Cooling air enters a printer's switch cabinet through slots in its door. A foam mat behind them keeps out metal dust, which could short the electrics. This part holds the mat on the door. Datum: middle of the slots, on the door's inner face.
- The slots lie in three columns, 130 mm apart. Each column is 100 mm wide and 135 mm high.
- The mat is 400 mm wide, 190 mm high and 20 mm thick.
- The mat is changed by hand with the door open, without tools. It must stay put as the door swings through 90°.
- The air must pass freely from the mat into the cabinet.
- The door's gasket leaves 531 mm clear in width, centred on the slots.
- Yearly need: 40, one per machine.

The mat is pushed in from above, so the holder is a pocket that is open at the top. Inside it is 404 mm wide, which leaves the mat 2 mm on each side, and 16 mm deep, which squeezes it by 4 mm. A sill folded in at the bottom, 85 mm below the slots' middle, carries it. The mat stands 24 mm above the pocket's upper edge, where fingers can grip it.

The squeeze keeps dust from getting past the mat. In a pocket 22 mm deep the mat drops in freely, but the draught presses it inward against the windows, which opens 2 mm of play between mat and door. Unfiltered air then gets into the cabinet over the top of the mat, and below it through the 2 mm gap between sill and door. The pocket of 16 mm holds the foam tight on the door all round the slots, over a rim at least 13 mm wide. The foam is soft enough to go in by hand, and fingers can ease it past the edges of the windows from behind.

Three windows of 110 x 136 mm lie behind the three columns of slots and are slightly larger than these. The air therefore goes straight through, and the 20 mm bars between them keep the soft mat from bulging into the cabinet.

Feet turned outward at both sides lie flat on the door for welding. Over them the holder is 440 mm wide, well inside the gasket.

It is 2 mm DC01, laser-cut, bent and powder coated with the door.

CAD program (OpenSCAD, mm):

```openscad
// Mat holder.

$fn = 96;

SHEET = 2;
LIP = 20;
SIDE_VENT = [100, 10];
VENT_PAIR = 130;

MAT = [400, 190];
MAT_ROOM = 16;  // the mat is 20 thick: the pocket squeezes it onto the door
MAT_SILL = 85;

side = MAT[0] / 2 + SHEET;
foot = MAT[0] / 2 + LIP;
eps = 0.01;

function way(a, b) = (b - a) / norm(b - a);
function left(v) = [-v.y, v.x];

// A right-angled bend at p, on the face d to the left of the path.
function bend(p, before, after, d, t) =
    let (
        turn = cross(before, after),
        middle = p + (turn > 0 ? 2 * t : t) * (after - before),
        r = turn > 0 ? 2 * t - d : t + d
    )
    [for (s = [0 : 360 / $fn : 90]) middle + r * (before * sin(s) - after * cos(s))];

function face(path, d, t) =
    let (n = len(path) - 1)
    [
        path[0] + d * left(way(path[0], path[1])),
        for (i = [1 : n - 1])
            each bend(path[i], way(path[i - 1], path[i]), way(path[i], path[i + 1]), d, t),
        path[n] + d * left(way(path[n - 1], path[n]))
    ];

// Sheet along a path, its thickness to the left. A corner has an inside radius of t.
module sheet_section(path, t = SHEET) {
    near = face(path, 0, t);
    far = face(path, t, t);
    polygon(concat(near, [for (i = [len(far) - 1 : -1 : 0]) far[i]]));
}

module folded(length, path) {
    linear_extrude(height = length, center = true)
        sheet_section(path);
}

module rounded_rectangle(size, r) {
    offset(r = r)
        square([size.x - 2 * r, size.y - 2 * r], center = true);
}

// the mat, which keeps metal dust from the electrics, is pushed in from above
module holder() {
    difference() {
        union() {
            folded(2 * MAT_SILL - 4 * SHEET, [
                [-foot, 0], [-side, 0], [-side, MAT_ROOM],
                [side, MAT_ROOM], [side, 0], [foot, 0]
            ]);
            rotate([90, 0, 90])
                folded(MAT[0] - 10, [[MAT_ROOM, 0], [MAT_ROOM, -MAT_SILL], [SHEET, -MAT_SILL]]);
        }
        for (i = [-1, 0, 1])
            translate([i * VENT_PAIR, MAT_ROOM + SHEET / 2, 0])
                rotate([90, 0, 0])
                    linear_extrude(height = SHEET + 2 * eps, center = true)
                        rounded_rectangle([SIDE_VENT[0] + 10, 2 * MAT_SILL - 34], 5);
    }
}

holder();
```
